Behind the slats of a laser cutter's table a gap is left open, and two equal plates side by side close it, each held by four M4 screws. From this plate's centre line and the front tube's middle: two cross tubes, 60 wide, lie at y 0 and 615 and carry the plate, with a thread at x -401 on both; the table's side tube, level with them, lies from x 371 to 431 and has the other two threads, at x 401 and the same y, a fixed guard begins at x 444, the other plate's half begins at x -444, and in length the space runs from y -20 to 650. The plate takes offcuts and tools of up to 20 kg but is no step; it must lift out for access, sparks fall on it, and 80 are needed a year.

A plain 2 mm sheet across a gap of 555 would flap, so both sides are folded down by 20. DC01 folds cleanly and takes powder coat.

The plate is 884 wide and 664 long. The folded flanges run only from y 35 to 580, which keeps them 5 clear of the two cross tubes. The outer flange hangs 9 outside the side tube. Where there is no flange, the sheet is 5 narrower on each side.

The four screw holes are 5.2 wide for M4, so both plates can be shifted until the seam is even. The pattern is symmetrical, and one piece serves left and right.

Two notches of 110 x 90 in the rear edge are the grips to lift by. The rear tube lies under the last 60 of the sheet, so notches 50 deep would end 10 short of the tube's inner edge, and fingers would get under the sheet only after it had been prised up. At 90 deep they reach 30 past the tube's inner edge, which lets fingers under the sheet. Most sparks that fall through there land on a steel bearer of the table, 100 below the sheet.

The model, in build123d:

```python
"""Table apron. One of two plates that meet in a seam; it lifts out by the grips in its rear edge.

x = 0 is the plate's centre line and z = 0 its top; y counts from the machine's front, and the front tube's middle is at y = 3450.
"""

from build123d import *

UP = (0, 0, 1)
RIGHT = (1, 0, 0)
REAR = (0, 1, 0)
HIGH = (Align.CENTER, Align.CENTER, Align.MAX)
CUT = Mode.SUBTRACT


def both(half, middle=0):
    return (middle - half, middle + half)


def grid(first, second):
    return [(a, b) for a in first for b in second]


WIDE = {4: 5.2, 5: 6.6, 6: 7.6, 8: 10.5, 10: 13}  # in folded and welded pieces
BED_L = 4200
DECK_L = 275
REAR_L = 100
SKIN_T = 2
SEAM = 1
REAR_Y = BED_L - REAR_L
WELL = (DECK_L + 5, REAR_Y - 5)
TABLE_TUBE = (60, 100, 4)
TABLE_X = 845
TABLE_END_YS = (310, 3450, 4065)
STRIP_X = (812, 886)
STRIP_END = 3430
APRON_X, APRON_GRIPS, APRON_GRIP = STRIP_X[1] / 2 + SEAM, both(310), (110, 90)  # the grips reach 30 past the rear tube, for the fingers
APRON_SCREWS = grid(both(TABLE_X - APRON_X), TABLE_END_YS[1:])


def at_z(z, points):
    return [(x, y, z) for x, y in points]


def facing(point, way):
    return Plane(origin=point, x_dir=REAR if way[0] else RIGHT, z_dir=way).location


def block(x, y, z, mode=Mode.ADD):
    """A box between two limits on each axis."""
    with Locations(tuple(sum(v) / 2 for v in (x, y, z))):
        Box(*(abs(v[1] - v[0]) for v in (x, y, z)), mode=mode)


def holes(points, way, d, depth):
    """Holes into a face that looks along way."""
    with Locations(*[facing(p, way) for p in points]):
        Cylinder(d / 2, depth, align=HIGH, mode=CUT)


def outline(plane, points, radii=()):
    """A polygon, with a radius at each corner that has one."""
    area = sum(a[0] * b[1] - b[0] * a[1] for a, b in zip(points, [*points[1:], points[0]]))
    with BuildSketch(plane) as sketch:
        Polygon(*(points if area > 0 else points[::-1]), align=None)
        for point, radius in zip(points, radii):
            if radius:
                fillet(sketch.vertices().sort_by_distance((*point, 0))[0], radius)
    return sketch.sketch


def rounded(plane, middles, width, height, radius, angle=0):
    with BuildSketch(plane) as sketch:
        with Locations(*middles):
            if 2 * radius < height:
                RectangleRounded(width, height, radius, rotation=angle)
            else:
                SlotOverall(width, height, rotation=angle)
    return sketch.sketch


def folded(plane, points, t, radius=None):
    """The section of a folded sheet: one face follows the points, the metal lies to their left; the inside radius is t unless given."""
    radius, line = radius or t, [Vector(*p) for p in points]
    ways = [(b - a).normalized() for a, b in zip(line, line[1:])]
    pairs = list(zip([ways[0], *ways], [*ways, ways[-1]]))
    back = [p + Vector(UP).cross(a + b) * (t / (1 + a.dot(b))) for p, (a, b) in zip(line, pairs)]
    lefts = [a.cross(b).Z > 0 for a, b in pairs[1:-1]]
    near, far = ([0, *(radius + t * (left == outer) for left in lefts), 0] for outer in (True, False))
    return outline(plane, [*points, *((p.X, p.Y) for p in back[::-1])], near + far[::-1])


def plan(z=0):
    return Plane.XY.offset(z)


def across(y=0):
    return Plane.XZ.offset(-y)


half, start = APRON_X - 2 * SEAM, STRIP_END + SEAM
flanges = (TABLE_END_YS[1] + TABLE_TUBE[0] / 2 + 5, TABLE_END_YS[2] - TABLE_TUBE[0] / 2 - 5)
with BuildPart() as apron:
    extrude(folded(across(flanges[0]), [(half, -20), (half, 0), (-half, 0), (-half, -20)], SKIN_T), flanges[1] - flanges[0], dir=REAR)
    block(both(half - 2 * SKIN_T - 1), (start, WELL[1]), (-SKIN_T, 0))
    extrude(rounded(plan(), grid(APRON_GRIPS, WELL[1:]), APRON_GRIP[0], 2 * APRON_GRIP[1], 15), -SKIN_T, mode=CUT)
    holes(at_z(0, APRON_SCREWS), UP, WIDE[4], SKIN_T)

result = apron.part
```
